When a servo's upper case is lowered blind over its gears, this part has to find the free end of a fixed, hardened 2.01 mm pin, then hold it against about 125 N of side load and act as thrust face for the steel gear on that pin. The case offers a 3.5 mm hole, 3.1 deep, in its ceiling; from that ceiling the pin's tip, chamfered by 0.3, stands 2 mm up the hole, and the gear's end face, 4.77 mm over its teeth, turns 0.35 mm below. It works in grease, and 10,000 are wanted a year.

A hardened pin and a turning steel gear would wear an aluminium case, so the bush is brass, turned and reamed from bar.

The body is 3.52 mm across for a press of 0.02 in the hole, and a 0.15 chamfer starts it straight. It is 2.6 mm long, so it stops short of the hole's end and the flange seats first. The bore is reamed to 2.03. The press closes it by about 0.01, which leaves a close sliding fit on the pin.

The flange is 0.3 mm thick, which leaves the gear 0.05 of play, and at 4.7 mm across it covers nearly the whole end of the gear. Its mouth is countersunk by 0.35 mm, so a pin that is slightly off centre is led in. About 1.65 mm of pin then bears in the bore, at 125 / (2.01 x 1.65) = 38 MPa.

The part in FreeCAD (millimetres):

```python
"""Far pin bush, drawn upside down: z = 0 is the case's ceiling, with the flange above it and the body, which goes up into the case's hole, below."""

import FreeCAD as App
import Part
from FreeCAD import Vector

SMALL_LEAD_IN = 0.15
FAR_PIN_D = 2.01
BUSH_D, BUSH_L, BUSH_FLANGE_D, BUSH_FLANGE_T, BUSH_MOUTH = 3.5, 2.6, 4.7, 0.3, 0.35
BUSH_PRESS = 0.02
BUSH_PLAY = 0.02


def rim(part, z, radius, x=0):
    """The round edge of that radius about (x, 0) at height z."""
    rounds = [e for e in part.Edges if isinstance(e.Curve, Part.Circle)]
    return [e for e in rounds if abs(e.Curve.Radius - radius) < 1e-4 and (e.Curve.Center - Vector(x, 0, z)).Length < 1e-4]


pin_d = FAR_PIN_D

bush = Part.makeCylinder((BUSH_D + BUSH_PRESS) / 2, BUSH_L, Vector(0, 0, -BUSH_L))
bush = bush.makeChamfer(SMALL_LEAD_IN, rim(bush, -BUSH_L, (BUSH_D + BUSH_PRESS) / 2))
bush = bush.fuse(Part.makeCylinder(BUSH_FLANGE_D / 2, BUSH_FLANGE_T)).removeSplitter()
bush = bush.cut(Part.makeCylinder((pin_d + BUSH_PLAY) / 2, BUSH_L + BUSH_FLANGE_T + 2, Vector(0, 0, -BUSH_L - 1)))
bush = bush.makeChamfer(BUSH_MOUTH, rim(bush, BUSH_FLANGE_T, (pin_d + BUSH_PLAY) / 2))

result = bush
Part.show(result)
```
